- An M6 flange bolt fixes a plastic fan shroud to a steel bracket on the radiator. This part lines the bolt's hole.
- The hole is 10.4 mm across and 13 mm long, in a PP-GF30 boss 15 mm across. One end rests on the bracket; the bolt's head is at the other.
- The bolt is tightened to 6 N m, about 5 kN.
- It must stay tight at 100 °C, and the part must stay in its hole until the car is built.
- The shroud's other fixings leave the bolt up to 1 mm off centre.
- Wet engine bay; 200,000 a year.

Without a liner, 5 kN on the boss round a 6.6 mm hole would be 5,000 / 142 = 35 MPa, and hot polypropylene would creep until the bolt was loose. So steel takes the load from bolt head to bracket.

The sleeve is as long as the hole, with an 8 mm bore that gives the bolt 1 mm all round. Its weakest section is the chamfered lead-in, 9.7 mm outside: 5,000 N / 23.6 mm² = 212 MPa. C10C, hardened by the cold heading that forms it, bears that.

A 10.5 mm body is a press fit in the 10.4 mm hole, and a knurl along 8 mm of it bites into the plastic. The 14.5 mm flange, 1.5 mm thick, stops the sleeve at the right depth and keeps the boss from lifting off the bracket. The knurl is rolled on afterwards; nothing else is undercut, so the blank leaves the header's die straight. Zinc plating keeps off rust.

CAD program (FreeCAD, mm):

```python
"""Mounting sleeve. The body is drawn plain: its knurl runs from 3 to 11 mm below the flange."""

import FreeCAD as App
import Part
from FreeCAD import Vector

EYE_Z = 13
SLEEVE_D, SLEEVE_BORE, SLEEVE_FLANGE_D, SLEEVE_FLANGE_T = 10.5, 8, 14.5, 1.5


def sleeve_profile():
    r, flange = SLEEVE_D / 2, SLEEVE_FLANGE_D / 2
    return [(r - 0.4, -EYE_Z), (r, 1 - EYE_Z), (r, 0), (flange - 0.3, 0), (flange, 0.3), (flange, SLEEVE_FLANGE_T - 0.3), (flange - 0.3, SLEEVE_FLANGE_T)]


outline = [(SLEEVE_BORE / 2, -EYE_Z), *sleeve_profile(), (SLEEVE_BORE / 2, SLEEVE_FLANGE_T)]
points = [Vector(x, 0, z) for x, z in outline]
face = Part.Face(Part.makePolygon(points + points[:1]))
sleeve = face.revolve(Vector(0, 0, 0), Vector(0, 0, 1), 360)

result = sleeve
Part.show(result)
```
